Design the part that closes the top of a robot's nut housing, carries the ball nut that lifts the tool shaft, and stops the shaft at the bottom of its stroke.

Heights count from the housing's top face. The housing is a tube, 92 mm inside and 109.8 outside, with 5.5 mm holes on a 50 mm radius at 30, 90, 168, 192, 270 and 330°. M5 screws pass right through it.

The nut hangs with its flange downward. The flange is 64 mm across and 6 thick, and its upper face must lie at +9. It has six 4.5 mm holes on 56 mm. Above it the bearing ring, 48 mm across, reaches +24, and the turning nut, 36 mm across, reaches +33. The 16 mm shaft passes through.

The shaft's collar, with a 30 mm rubber buffer, must land at +38, and never on the nut. Thrust is 400 N either way. Nut and housing must share one axis. 600 a year.

If the collar landed on the turning nut, it could jam the screw. So the plate grows into a standing hood over the nut, and the hood's top at +38 is the stop. Its 4 mm roof leaves 1 mm above the nut and has a 17 mm hole for the shaft.

The part is turned from 6061-T6. A 91.92 mm spigot, 2 mm long, and the 48 mm nut seat are cut in one chucking, which puts nut and housing on one axis.

The flange bears on a face at +9, from which six blind M4 threads go up into the metal. The hood is therefore 78 mm across up to +24, past the ends of those holes. Above that it narrows to 57 mm, with a 4.5 mm wall round the nut. A 10 mm rim, 110 mm across, takes the six M5 screws of the housing.

The model, in CadQuery:

```python
"""Nut plate."""

import math
import cadquery as cq


def polar(radius, angle):
    return radius * math.cos(math.radians(angle)), radius * math.sin(math.radians(angle))


def lean(height, angle):
    return height * math.tan(math.radians(angle))


PITCH = {2: 0.4, 3: 0.5, 4: 0.7, 5: 0.8, 6: 1, 8: 1.25, 10: 1.5, 32: 1.5}
CLEAR = {2: 2.4, 3: 3.4, 4: 4.5, 5: 5.5, 6: 6.6, 8: 9, 10: 11}
DRILL_POINT = 140
SPIGOT_PLAY = 0.08
LEAD_IN = 0.5
LIFT_DOWN = 85
OVERTRAVEL = 4
CHASSIS_Z = 273
HOUSING_Z = 13
SHAFT_LENGTH = 320
TOOL_Z = 158
FLANGE_FLOOR = 6
COLLAR_HEIGHT = 8
BUFFER_THICK = 3
NUT_RING = 48
NUT_FLANGE = 64
NUT_FLANGE_THICK = 6
NUT_CIRCLE = 56
NUT_NOSE_LENGTH = 10
SCREW_NUT_LENGTH = 40
HOUSING_D, HOUSING_BORE, HOUSING_HEIGHT, HOUSING_CIRCLE = 110, 92, 60, 100
NUT_PLATE_THICK, NUT_PLATE_SPIGOT, NUT_PLATE_HOLE = 10, 2, 17
HOOD_D, HOOD_STEP, HOOD_TOP_D, HOOD_ROOF, HOOD_GAP = 78, 24, 57, 4, 1  # the nut plate's hood over the ball nut
SHAFT_Z = TOOL_Z + FLANGE_FLOOR
COLLAR_Z = SHAFT_Z + SHAFT_LENGTH - COLLAR_HEIGHT
HOOD_Z = COLLAR_Z - BUFFER_THICK - LIFT_DOWN - OVERTRAVEL - CHASSIS_Z
SCREW_NOSE_Z = HOOD_Z - HOOD_ROOF - HOOD_GAP - SCREW_NUT_LENGTH
NUT_PLATE_Z = HOUSING_Z + HOUSING_HEIGHT
NUT_SEAT = SCREW_NOSE_Z + NUT_NOSE_LENGTH + NUT_FLANGE_THICK - NUT_PLATE_Z
HOOD_HEIGHT = HOOD_Z - NUT_PLATE_Z
HOUSING_POINTS = [polar(HOUSING_CIRCLE / 2, a) for a in (30, 90, 168, 192, 270, 330)]
TAP_D, TAP_DEPTH, TAP_THREAD = 4, 12, 9.5


def turned(profile):
    """The solid that an (r, z) outline sweeps about z."""
    return cq.Workplane("XZ").polyline(profile).close().revolve(360, (0, 0, 0), (0, 1, 0))


HOOD_ROOM = HOOD_HEIGHT - HOOD_ROOF
SPIGOT_R = (HOUSING_BORE - SPIGOT_PLAY) / 2
NUT_PLATE_OUTSIDE = [
    (SPIGOT_R - LEAD_IN, -NUT_PLATE_SPIGOT),
    (SPIGOT_R, -NUT_PLATE_SPIGOT + LEAD_IN),
    (SPIGOT_R, 0),
    (HOUSING_D / 2, 0),
    (HOUSING_D / 2, NUT_PLATE_THICK),
    (HOOD_D / 2, NUT_PLATE_THICK),
    (HOOD_D / 2, HOOD_STEP),
    (HOOD_TOP_D / 2, HOOD_STEP),
    (HOOD_TOP_D / 2, HOOD_HEIGHT - LEAD_IN),
    (HOOD_TOP_D / 2 - LEAD_IN, HOOD_HEIGHT),
]
NUT_PLATE_INSIDE = [
    (NUT_FLANGE / 2 + HOOD_GAP, -NUT_PLATE_SPIGOT),
    (NUT_FLANGE / 2 + HOOD_GAP, NUT_SEAT),
    (NUT_RING / 2 + LEAD_IN, NUT_SEAT),
    (NUT_RING / 2, NUT_SEAT + LEAD_IN),
    (NUT_RING / 2, HOOD_ROOM),
    (NUT_PLATE_HOLE / 2, HOOD_ROOM),
    (NUT_PLATE_HOLE / 2, HOOD_HEIGHT),
]

plate = turned(NUT_PLATE_OUTSIDE + NUT_PLATE_INSIDE[::-1])

# clearance holes for the housing screws
plate = (
    plate.copyWorkplane(cq.Workplane("XY", origin=(0, 0, NUT_PLATE_THICK)))
    .pushPoints(HOUSING_POINTS)
    .hole(CLEAR[5], NUT_PLATE_THICK)
)

# threads at their major diameter, blind holes with the drill's point
core = TAP_D / 2 - PITCH[TAP_D] / 2
tap = turned([
    (0, 0),
    (TAP_D / 2, 0),
    (TAP_D / 2, TAP_THREAD),
    (core, TAP_THREAD),
    (core, TAP_DEPTH),
    (0, TAP_DEPTH + lean(core, 90 - DRILL_POINT / 2)),
]).val()
taps = (
    cq.Workplane("XY", origin=(0, 0, NUT_SEAT))
    .polarArray(NUT_CIRCLE / 2, 0, 360, 6)
    .eachpoint(lambda loc: tap.moved(loc), True)
)

result = plate.cut(taps)
```
